The end joint of a robot thumb turns on a 3 mm axle, tapped M2 at both ends and lying 0.05 mm below the faces of the fork that holds it. Something must close each end, keep the axle from wandering and give the joint a finished look. The fork's ends are discs of 5.2 mm radius with a 0.4 mm chamfer, which leaves flat faces of 4.8 mm radius, 10.8 mm apart. A plastic cover lies above and below them, open in front and in a bay behind. It comes no nearer to the joint's axis than 5.25 mm, and its outer surface stands 1.1 mm above the fork's face. Nothing should stand more than 2 mm above that face, screws included, or it catches on the things being handled. Make 200 a year for indoor use; hands and parts will rub on it.

A turned disc held by one countersunk M2 does the whole job. As the axle ends just below the fork's face, the cap bears on the fork and shuts the axle in.

The rim is 10 mm across, which leaves 0.25 mm to the cover where that comes nearest. It reaches 0.2 mm over the fork's chamfer and bears on the flat inside it. It is 0.8 mm thick, so it lies below the cover's surface. The screw's head needs more depth than that: its countersink is 4.48 mm across and 1.14 mm deep. So the middle rises as a hub 6.8 mm across to 1.4 mm, with 0.26 mm left under the cone. Only the hub stands above the cover's surface, by 0.3 mm, and the screw lies flush in it. Where the cover is open, the rim meets the work too, 0.8 mm above the fork.

Stainless 303 needs no coating that would rub off. Both steps have a 0.3 mm chamfer, so no sharp edge meets the work.

The part in CadQuery (millimetres):

```python
"""Thumb cap."""

import cadquery as cq

CLEAR = {1.6: 1.8, 2: 2.2, 2.5: 2.8, 3: 3.4, 4: 4.5, 6: 6.6}
SUNK_HEAD = 2.24  # ISO 10642, times the thread
CAP_D = 6.8
CAP_H = 1.4
THUMB_CAP_D = 10


def cap(screw, height, *outside):
    """A turned cap with a seat for a countersunk screw."""
    mouth, bore = SUNK_HEAD * screw / 2, CLEAR[screw] / 2
    return (
        cq.Workplane("XZ")
        .polyline([(bore, 0), *outside, (mouth, height), (bore, height - (mouth - bore))])
        .close()
        .revolve(360, (0, 0, 0), (0, 1, 0))
    )


r = THUMB_CAP_D / 2
hub = CAP_D / 2

result = cap(2, CAP_H, (r, 0), (r, 0.5), (r - 0.3, 0.8), (hub, 0.8), (hub, CAP_H - 0.3), (hub - 0.3, CAP_H))
```
